Under the rear of a pump's bearing housing hangs a lug that needs a prop down to the base. Please design that prop; one per pump, 300 a year.

Datum: the lug's rear face, on the centre line, at the level of the base plates. The lug's M8 thread is 60 mm up. The two plates lie 54 to 130 mm either side of centre and end 37 mm toward the pump. Each has a 3/8-16 tapped hole, 106 mm from centre and 17 mm toward the pump. Behind the lug there are 25 mm free before a guard begins.

The load is about 150 N downward. The welded base can be 2 mm off in height, and the prop must not strain the housing. For service the housing is drawn back, away from the pump, and the prop should go with it.

The load is small; the errors of the base and the way the unit comes out shape this piece. It is an arch, 246 mm across, that stands on both plates and rises to the lug in the middle. Sand-cast ductile iron gives that shape in one piece and tolerates knocks when the unit is set down.

The lug's bolt passes through an upright slot, 9 mm wide, that lets it sit 3 mm higher or lower. That covers the 2 mm error, so tightening does not bend the housing.

The soles have 12 mm slots that are open toward the pump. Once the two bolts are slackened, the foot slides back off them while still fixed to the housing.

The web is 10 mm thick, with a pad that makes it 14 mm at the lug, which leaves 11 mm to the guard. Soles, slots, pad and bolt seats are milled; the rest stays as cast.

The model, in FreeCAD:

```python
"""Support foot."""

import math
import FreeCAD as App
import Part
from FreeCAD import Vector

RAIL_H = 101.6
PAD_T = 4.76
SHIM_T = 3
PAN_T = 2.66
FOOT_H = 205  # shaft above the casing's soles
AXIS_Z = RAIL_H + PAN_T + FOOT_H
MOTOR_H = 133.35  # NEMA 215T: D
PLATE_Z = AXIS_Z - MOTOR_H - SHIM_T - PAD_T  # top of the motor plates
M8_CLEAR = 9
STOCK = 3
LUG_X = -262
LUG_BOLT_DROP = 81
SUPPORT_T, SUPPORT_L, SUPPORT_PAD_T, SUPPORT_BOLT_X, SUPPORT_BOLT_Y = 14, 40, 10, -245, 106
SUPPORT_HALF, SUPPORT_SOLE_Y, SUPPORT_WEB, SUPPORT_SLOT, SUPPORT_SPOT, SUPPORT_LIFT = 123, 80, 10, 12, 28, 6
ARCH_HALF, ARCH_RISE, ARCH_T = 24, 25, 9  # the crown of the support foot


def outline(corners, z=0, inset=0):
    """A closed wire through corners (u, v) or (u, v, radius), counterclockwise, drawn in by inset."""
    points = [Vector(corner[0], corner[1], z) for corner in corners]
    joints = []
    for i, corner in enumerate(corners):
        into = (points[i] - points[i - 1]).normalize()
        out = (points[(i + 1) % len(points)] - points[i]).normalize()
        turn = math.atan2(into.cross(out).z, into.dot(out))
        tip = points[i] + (out - into) * (inset / math.sin(turn))
        radius = corner[2] - math.copysign(inset, turn) if corner[2:] else 0
        reach = radius * math.tan(abs(turn) / 2)
        middle = tip + (out - into).normalize() * (radius / math.cos(turn / 2) - radius)
        joints.append((tip - into * reach, middle, tip + out * reach, radius))
    edges = []
    for i, (start, middle, end, radius) in enumerate(joints):
        edges.append(Part.LineSegment(joints[i - 1][2], start).toShape())
        if radius:
            edges.append(Part.Arc(start, middle, end).toShape())
    return Part.Wire(edges)


def tapered(corners, height, taper, z=0):
    """A solid that stands on the outline at z and narrows by taper degrees on each side."""
    inset = height * math.tan(math.radians(taper))
    return Part.makeLoft([outline(corners, z), outline(corners, z + height, inset)], True, True)


def both_sides(corners):
    """The corners of one half, followed by their mirror image across u = 0."""
    return [*corners, *[(-u, *rest) for u, *rest in reversed(corners) if u]]


SUPPORT_X = LUG_X - SUPPORT_T
SUPPORT_EYE, SUPPORT_BOLT_AT = AXIS_Z - LUG_BOLT_DROP - PLATE_Z, SUPPORT_BOLT_X - SUPPORT_X


def support_body(stock=0):
    """An arch of angle section, lying on its back face: y is up from the soles, z toward the pump. Stock stands on the pad for the lug."""
    half, sole, top = SUPPORT_HALF, SUPPORT_SOLE_Y, SUPPORT_PAD_T + 2.5
    corners = [(ARCH_HALF, ARCH_RISE, 20), (sole, 2, 3), (sole, -STOCK), (half, -STOCK), (half, top, 3), (sole + 1, top, 10), (ARCH_HALF + 2, ARCH_RISE + ARCH_T, 28)]
    arch = tapered(both_sides(corners), SUPPORT_L, 1.5)
    corners = both_sides([(half + 1, -1), (half + 1, SUPPORT_L), (sole - 2, SUPPORT_L, 4), (sole - 14, 29, 12)])
    plan = Part.Face(outline(corners, 50)).rotated(Vector(0, 0, 0), Vector(1, 0, 0), 90)
    arch = arch.common(plan.extrude(Vector(0, 100, 0))).Solids[0]
    arch = arch.makeFillet(1.5, [e for e in arch.Edges if e.BoundBox.ZMin > 28])

    upright = [(ARCH_HALF, ARCH_RISE + 4), (sole, 6), (half - 4, 6), (half - 4, top + 3, 3), (ARCH_HALF, ARCH_RISE + 20, 16), (ARCH_HALF - 1, SUPPORT_EYE + 13, 5)]
    web = tapered(both_sides(upright), SUPPORT_WEB, 2)
    web = web.makeFillet(1.5, [e for e in web.Edges if e.CenterOfMass.z > SUPPORT_WEB - 0.01])

    # Round the inner corner where the web stands on the arch
    body = arch.fuse(web).removeSplitter().Solids[0]
    corner = [
        e for e in body.Edges
        if 1 < e.BoundBox.ZMax < SUPPORT_WEB + 0.1
        and all(arch.isInside(v.Point, 0.01, True) for v in e.Vertexes)
    ]
    body = body.makeFillet(1, corner)

    pad = both_sides([(19.5, SUPPORT_EYE - 16, 5), (19.5, SUPPORT_EYE + 10.5, 5)])
    body = body.fuse(tapered(pad, SUPPORT_T - SUPPORT_WEB + stock, 20, SUPPORT_WEB)).removeSplitter().Solids[0]
    foot = [
        e for e in body.Edges
        if abs(e.CenterOfMass.z - SUPPORT_WEB) < 0.01
        and abs(e.CenterOfMass.x) < 19.6
        and SUPPORT_EYE - 16.1 < e.CenterOfMass.y < SUPPORT_EYE + 10.6
    ]
    return body.makeFillet(2, foot)


support = support_body()
support = support.common(Part.makeBox(300, 100, 100, Vector(-150, 0, -50)))

# Spot faces and open slots for the two bolts
up = Vector(0, 1, 0)
slot_z = 2 * SUPPORT_BOLT_AT - SUPPORT_L + (SUPPORT_L - SUPPORT_BOLT_AT - 1)
for side in (-1, 1):
    x = side * SUPPORT_BOLT_Y
    spot = Part.makeCylinder(SUPPORT_SPOT / 2, 4, Vector(x, SUPPORT_PAD_T, SUPPORT_BOLT_AT), up)
    slot_end = Part.makeCylinder(SUPPORT_SLOT / 2, SUPPORT_PAD_T, Vector(x, 0, slot_z), up)
    slot = Part.makeBox(SUPPORT_SLOT, SUPPORT_PAD_T, 20, Vector(x - SUPPORT_SLOT / 2, 0, slot_z))
    support = support.cut(spot).cut(slot_end.fuse(slot).removeSplitter())

# The lug's bolt has room up and down, so that the foot doesn't strain the frame
low = SUPPORT_EYE - SUPPORT_LIFT / 2
slot = Part.makeBox(M8_CLEAR, SUPPORT_LIFT, SUPPORT_T, Vector(-M8_CLEAR / 2, low, 0))
slot = slot.multiFuse([
    Part.makeCylinder(M8_CLEAR / 2, SUPPORT_T, Vector(0, y, 0)) for y in (low, low + SUPPORT_LIFT)
]).removeSplitter()
support = support.cut(slot).removeSplitter()

result = support
Part.show(result)
```
